- Guides one edge of a battery drawer in an aircraft body 348 mm long. The drawer is pushed in from one end, by feel.
- Datums: the body's centreline, its mid-length and the floor's upper face.
- Drawer edge: 78 mm out, 3.5 mm thick, underside 6 mm above the floor.
- The aluminium floor, 3 mm thick, has openings for M3 screws 81.5 mm out: a round hole at mid-length, and lengthwise slots 5.6 x 3.4 mm at 80 and 160 mm either side.
- Other screws' heads, 7.6 mm across and 2.2 mm high, stand 73 mm out, at 118 and 142 mm either side of mid-length.
- Free room: 74 to 85.5 mm out, up to 14 mm above the floor. Within 17 mm of mid-length, a rubber cable grommet's lip narrows it to 84.7 mm out, from 11 mm above the floor upward.
- The laden drawer weighs 7.8 kg; allow 3 g, so 115 N a side.
- Outdoors, -10 to 40 °C. Left and right are needed, 600 a year in all.

The drawer has to slide without grease and find its way in unseen. Acetal slides well on metal, and a sawn bar of 10 x 13 mm can be milled from its inner face in one holding. The screw holes are drilled and tapped from below in a second.

The slot is 4 mm high and 4 mm deep, which leaves the drawer 0.5 mm of play in height and 0.5 mm at its edge. At each mouth the slot's floor drops 4 mm over the last 14 mm. The upper lip stops 20 mm short of the end and flares by 3 mm, so the drawer can be laid on the ramp before it is pushed. Both ends are alike, so one part serves left and right.

Four pockets 2.8 mm deep and high clear the screw heads. Five M3 threads match the floor. Acetal outgrows aluminium by about 0.09 mm per metre and kelvin: 0.4 mm at the end screws over 30 K. The middle screw fixes the rail, and the slots let the others move 1.3 mm.

CAD program (CadQuery, mm):

```python
"""Tray rail. Its inner face lies at x = 0, 74.5 mm out from the body's centreline; alike at both ends, so that it fits either side."""

import cadquery as cq

CAGE_Y = 174
WALL = 3
RAIL_X, RAIL_W, RAIL_H = 74.5, 10, 13
RAIL_Z, RAIL_GAP, RAIL_DEPTH = 9, 4, 4  # the slot, from the floor's underside
RAIL_RAMP, RAIL_LIP_BACK, RAIL_LIP_RAMP = (14, 4), 20, 8  # flared mouth
RAIL_RELIEF = (10, 2.8)  # over the other screws' heads
RAIL_SCREW_X = 81.5
RAIL_SCREW_YS = (-160, -80, 0, 80, 160)
LEG_X = 85
LEG_Y = 130
LEG_SCREW = 12


def both(points):
    """The points, mirrored into all four quarters."""
    return [(sx * x, sy * y) for x, y in points for sx in (1, -1) for sy in (1, -1)]


LEG_HOLES = both([(LEG_X - LEG_SCREW, LEG_Y - LEG_SCREW), (LEG_X - LEG_SCREW, LEG_Y + LEG_SCREW)])


def rail_way():
    """The rail's slot with its flared mouths, as (y, z) from the floor's upper face; it runs out past the ends and the top."""
    low, (ramp, drop) = RAIL_Z - WALL, RAIL_RAMP
    lip, past = CAGE_Y - RAIL_LIP_BACK, 4
    half = [
        (CAGE_Y - ramp, low),
        (CAGE_Y + past, low - drop * (1 + past / ramp)),
        (CAGE_Y + past, RAIL_H + past),
        (lip, RAIL_H + past),
        (lip, RAIL_H),
        (lip - RAIL_LIP_RAMP, low + RAIL_GAP),
    ]
    return half + [(-y, z) for y, z in half[::-1]]


RAIL_RELIEF_YS = sorted({y for _, y in LEG_HOLES})

slot = cq.Workplane("YZ").polyline(rail_way()).close().extrude(RAIL_DEPTH)

relief = (
    cq.Sketch()
    .push([(y, 0) for y in RAIL_RELIEF_YS])
    .rect(RAIL_RELIEF[0], 2 * RAIL_RELIEF[1])
    .reset()
    .vertices()
    .fillet(1.5)
)
reliefs = cq.Workplane("YZ").placeSketch(relief).extrude(RAIL_RELIEF[1])

rail = (
    cq.Workplane("XY")
    .box(RAIL_W, 2 * CAGE_Y, RAIL_H, centered=(False, True, False))
    .cut(slot)
    .cut(reliefs)
    .faces(">Z")
    .workplane(origin=(0, 0, RAIL_H))
    .pushPoints([(RAIL_SCREW_X - RAIL_X, y) for y in RAIL_SCREW_YS])
    .hole(2 * 1.5)
)

result = rail
```
